- The handle on top of a chromed basin mixer: lifted for flow, swung for temperature.
- Datum: the stem's pivot, on the column's axis.
- Stem: 10 mm square, ending 31 above the pivot; over its top 12.5 the front face leans back by 0.6°. Its rear face has a notch 5.8 high and 0.8 deep, centred 24 up.
- It tips up 25° and swings 45° each way.
- Below it: a flat body top, 3 above the pivot and 47 wide. On this stands a dome of radius 23.8, centred 6 below the pivot and cut off 12.5 above it.
- Room: a shelf 83 above the pivot, a wall 45 behind the axis.
- Moving the valve takes up to 1.2 Nm; the hand should feel 20 N at most. It must bear 100 N near its end.
- A soft plug for a 6 mm hole is available.
- 50,000 a year, in a bathroom.

At 20 N, 1.2 Nm needs at least 60 mm of lever. I take 82.5, which brings it to 15 N and keeps the raised tip 66 above the pivot.

A hollow hub with a thin blade suits zinc pressure die casting, polished and chromed.

- **Blade:** 47 wide and 4 thick. With 100 N at the tip, 59 mm from the hub, the stress is 5900 / (47 × 4² / 6) = 47 MPa, low for zinc.
- **Hub:** 28 high and hollow to clear the dome. Its rim runs 3 above the body. The lower rear is cut at 25°, so the cut lies level and 2 mm clear when the lever is up.
- **Socket:** 10.25 square and 12.5 deep. An M5 grub screw from behind enters the notch and presses the stem on the front wall, which takes up the play.
- **Screw hole:** drilled and tapped, with a 6 mm mouth 7 deep for the plug. It faces the wall, out of sight.

CAD program (FreeCAD, mm):

```python
"""Lever. Its origin is on the column's axis at the hub's lower rim, 6 above the stem's pivot."""

import FreeCAD as App
import Part
from FreeCAD import Vector
from math import radians, tan

WIDTH, CORNER, EDGE_R = 47, 8, 1
HALF = WIDTH / 2
LIFT = 25
STEM_W = 10
HUB_H = 28
HUB_FRONT = 23.4
LEVER_TIP = 82.5
BLADE_T = 4
HEEL_X, HEEL_R, LEVER_EDGE_R = -1, 15, 0.6
HUB_WALL, HUB_ROOF, SOCKET_BOSS, SOCKET_Z, SOCKET_W = 1.5, 3, 16.5, 12.5, 10.25
GRUB_D = 5
GRUB_Z = 18
GRUB_BOSS = 10
CAP_D = 6
CAP_DEPTH = 7
DRAFT = 0.6


def lean(height, draft=DRAFT):
    """How far a drafted wall leans in over this height."""
    return height * tan(radians(draft))


def rounded(length, width, corner, x, z):
    """A rectangle with rounded corners."""
    a, b = length / 2 - corner, width / 2 - corner
    arcs = [
        Part.makeCircle(corner, Vector(x + i * a, j * b, z), Vector(0, 0, 1), start, start + 90)
        for i, j, start in ((1, 1, 0), (-1, 1, 90), (-1, -1, 180), (1, -1, 270))
    ]
    edges = []
    for n in range(4):
        edges.append(Part.makeLine(arcs[n - 1].Vertexes[-1].Point, arcs[n].Vertexes[0].Point))
        edges.append(arcs[n])
    return Part.Wire(edges)


def hanging(length, width, corner, x, z, height, draft=DRAFT):
    """A block that hangs down from its outline at z, narrower at the bottom by its draft."""
    inward = lean(height, draft)
    top = rounded(length, width, corner, x, z)
    bottom = rounded(length - 2 * inward, width - 2 * inward, corner - inward, x, z - height)
    return Part.makeLoft([top, bottom], True)


def drilled(d, depth):
    """A drilled hole along +z with its 118 degree point."""
    point = Part.makeCone(d / 2, 0, d / 2 / tan(radians(59)), Vector(0, 0, depth))
    return Part.makeCylinder(d / 2, depth).fuse(point)


def top_face(shape):
    return max(shape.Faces, key=lambda face: face.CenterOfMass.z)


def lever_casting():
    hub_x, hub_l, roof = (HUB_FRONT - HALF) / 2, HUB_FRONT + HALF, HUB_H - HUB_ROOF
    socket_depth = roof - SOCKET_Z

    blade = hanging(LEVER_TIP + HALF, WIDTH, CORNER, (LEVER_TIP - HALF) / 2, HUB_H, BLADE_T)
    underside = min(blade.Faces, key=lambda face: face.CenterOfMass.z)
    blade = blade.makeFillet(EDGE_R, underside.Edges)
    # the blade starts inside the hub
    blade = blade.cut(Part.makeBox(WIDTH, 2 * WIDTH, 2 * HUB_H, Vector(-WIDTH, -WIDTH, 0)))

    # the heel clears the body when the lever is lifted
    heel = Part.makeBox(3 * WIDTH, 2 * WIDTH, HUB_H, Vector(-1.5 * WIDTH, -WIDTH, -HUB_H))
    heel.rotate(Vector(0, 0, 0), Vector(0, 1, 0), LIFT)
    heel.translate(Vector(HEEL_X, 0, 0))
    hub = hanging(hub_l, WIDTH, CORNER, hub_x, HUB_H, HUB_H).cut(heel)
    heel_edge = min(hub.Edges, key=lambda edge: (edge.CenterOfMass - Vector(HEEL_X, 0, 0)).Length)
    hub = hub.makeFillet(HEEL_R, [heel_edge])
    # the outline of the underside, without the lines where the heel's round begins and ends
    outline = [
        edge for edge in hub.Edges
        if edge.BoundBox.ZMax < HUB_H / 2
        and (abs(edge.CenterOfMass.y) > 1 or abs(edge.CenterOfMass.x) > CORNER)
    ]
    hub = hub.makeFillet(LEVER_EDGE_R, outline)

    root = App.BoundBox(
        HUB_FRONT - CORNER, -HALF, HUB_H - BLADE_T - 0.1,
        HUB_FRONT, HALF, HUB_H - BLADE_T + EDGE_R,
    )
    lever = blade.fuse(hub).removeSplitter()
    root_edges = [edge for edge in lever.Edges if root.isInside(edge.CenterOfMass)]
    root_edges.sort(key=lambda edge: edge.CenterOfMass.x)
    lever = lever.makeFillet(EDGE_R, root_edges)
    lever = lever.makeFillet(LEVER_EDGE_R, top_face(lever).Edges)

    inset = 2 * (HUB_WALL + lean(HUB_H))
    boss = hanging(SOCKET_BOSS, SOCKET_BOSS, 2, 0, roof, socket_depth, 1.6)

    rib_z = GRUB_Z - GRUB_BOSS / 2
    rib_top = GRUB_BOSS / 2
    rib_bottom = rib_top - lean(HUB_H, 2)
    rib = Part.Face(Part.makePolygon([
        Vector(0, -rib_bottom, rib_z),
        Vector(0, rib_bottom, rib_z),
        Vector(0, rib_top, rib_z + HUB_H),
        Vector(0, -rib_top, rib_z + HUB_H),
        Vector(0, -rib_bottom, rib_z),
    ])).extrude(Vector(-HALF, 0, 0))
    rib_edges = [
        edge for edge in rib.Edges
        if edge.CenterOfMass.z < rib_z + 0.1 and abs(edge.CenterOfMass.y) > 1
    ]
    rib = rib.makeFillet(GRUB_BOSS / 2 - 1, rib_edges)

    length, width, corner = hub_l - inset, WIDTH - inset, CORNER - HUB_WALL
    inward = lean(roof, 1.2)
    hollow = Part.makeLoft([
        rounded(length, width, corner, hub_x, 0),
        rounded(length - 2 * inward, width - 2 * inward, corner - inward, hub_x, roof),
    ], True)
    hollow = hollow.cut(boss).cut(rib)
    hollow = hollow.makeFillet(0.8, top_face(hollow).Edges)

    # the screw clamps the stem on its socket's front wall
    mouth = SOCKET_W + 2 * lean(socket_depth)
    socket_x = (STEM_W - mouth) / 2
    sections = []
    for w, z in ((mouth, SOCKET_Z), (SOCKET_W, roof)):
        sections.append(Part.makePolygon([
            Vector(socket_x - w / 2, -w / 2, z),
            Vector(socket_x + w / 2, -w / 2, z),
            Vector(socket_x + w / 2, w / 2, z),
            Vector(socket_x - w / 2, w / 2, z),
            Vector(socket_x - w / 2, -w / 2, z),
        ]))
    socket = Part.makeLoft(sections, True)
    return lever.cut(hollow).cut(socket)


cap_hole = drilled(CAP_D, CAP_DEPTH)
cap_hole.rotate(Vector(0, 0, 0), Vector(0, 1, 0), 90)
cap_hole.translate(Vector(-HALF, 0, GRUB_Z))
grub_hole = Part.makeCylinder(GRUB_D / 2, HALF, Vector(-HALF, 0, GRUB_Z), Vector(1, 0, 0))

result = lever_casting().cut(cap_hole).cut(grub_hole)
Part.show(result)
```
